Please design the sheet for a motor core, stacked 70 mm high. We need 100 cores a year.

From the axis: magnets with 40 poles turn outside it, their faces on a 220 mm circle, and we want a 0.8 mm air gap. Inside is a 155.85 mm seat with a key 5 mm wide, centred at 0° and reaching radius 79.93 mm. The winding has 36 coils, one per tooth, each of seven turns of a 3.2 mm round bundle laid in one column up the tooth. Slots also hold a 0.2 mm liner and a 1 mm wedge that closes them. Three position sensors, 4 mm wide and 1.5 mm deep, sit in slot openings at −125°, −155° and −185°.

Peak torque is 240 N m, and the field alternates at up to 1,267 Hz. The thinnest electrical steel in stock is 0.35 mm.

At 1,267 Hz the eddy loss grows with the square of thickness, so the thinnest stock, 0.35 mm M270-35A, is the choice. With 20,000 sheets a year and about 3.4 m of edge on each, a progressive die beats laser cutting.

The outside is 220 − 2 × 0.8 = 218.4 mm and the bore 156 mm. Teeth are 7.8 mm wide with parallel flanks, so the coil lies straight against them and the slot widens outwards, leaving room for air between neighbouring coils. Seven bundles take 22.4 mm; liner, wedge and play bring the slot to 24.3 mm. That leaves a 5.2 mm yoke.

The openings are 3.5 mm, just wider than the bundle. Three are widened to 4.2 mm for the sensors, which sit within the 1.7 mm depth of the tooth shoes. The keyway is 5.05 mm wide and lies under a tooth, where the yoke has steel to spare. The slot's inner corners have a 0.5 mm radius.

CAD program (CadQuery, mm):

```python
"""Lamination."""

import math
import cadquery as cq

GLUE_GAP = 0.05
DRUM_BORE = 230  # H7
MAGNET_T = 5
AIR_GAP = 0.8
CORE_BORE = 156
SHEET_T = 0.35  # 0.25 would run cooler at 1,270 Hz, but 0.35 is the thinnest stock
SLOTS, TOOTH_W, SLOT_FLOOR, SLOT_DEPTH, SLOT_MOUTH, SLOT_R = 36, 7.8, 83.2, 24.3, 3.5, 0.5
KEY_W = 5
KEY_SINK = 3
KEY_PLAY = 0.3
HALL_ANGLES = (-125, -155, -185)
HALL_NOTCH = 4.2
CORE_D = DRUM_BORE - 2 * (MAGNET_T + AIR_GAP)
SLOT_PITCH = 360 / SLOTS
SLOT_ROOF = SLOT_FLOOR + SLOT_DEPTH
SEAT_D = CORE_BORE - 0.15
KEYWAY_R, KEYWAY_W = SEAT_D / 2 - KEY_SINK + KEY_W + KEY_PLAY, KEY_W + GLUE_GAP


def slot_half_width(radius):
    """From a slot's middle to the tooth's flank."""
    half = math.radians(SLOT_PITCH / 2)
    return radius * math.tan(half) - TOOTH_W / 2 / math.cos(half)


def slot_room(floor, roof):
    low, high = slot_half_width(floor), slot_half_width(roof)
    return [(floor, -low), (roof, -high), (roof, high), (floor, low)]


def slot_mouth(width):
    return cq.Workplane("XY", origin=(CORE_D / 2, 0, 0)).rect(TOOTH_W, width).extrude(SHEET_T)


def core_slot():
    return (
        cq.Workplane("XY")
        .polyline(slot_room(SLOT_FLOOR, SLOT_ROOF))
        .close()
        .extrude(SHEET_T)
        .edges("|Z and <X")
        .fillet(SLOT_R)
        .union(slot_mouth(SLOT_MOUTH))
    )


def core_bore():
    """With the keyway, which lies under a tooth."""
    return (
        cq.Workplane("XY")
        .circle(CORE_BORE / 2)
        .extrude(SHEET_T)
        .union(cq.Workplane("XY").box(KEYWAY_R, KEYWAY_W, SHEET_T, centered=(False, True, False)))
    )


def core_sheet():
    """Yoke, teeth and shoes; three mouths are widened for the Hall sensors."""
    slot = core_slot().val()
    slots = (
        cq.Workplane("XY")
        .polarArray(0, SLOT_PITCH / 2, 360, SLOTS)
        .eachpoint(lambda loc: slot.moved(loc))
    )
    sheet = cq.Workplane("XY").circle(CORE_D / 2).extrude(SHEET_T).cut(core_bore()).cut(slots)
    for angle in HALL_ANGLES:
        sheet = sheet.cut(slot_mouth(HALL_NOTCH).rotate((0, 0, 0), (0, 0, 1), angle))
    return sheet


result = core_sheet()
```
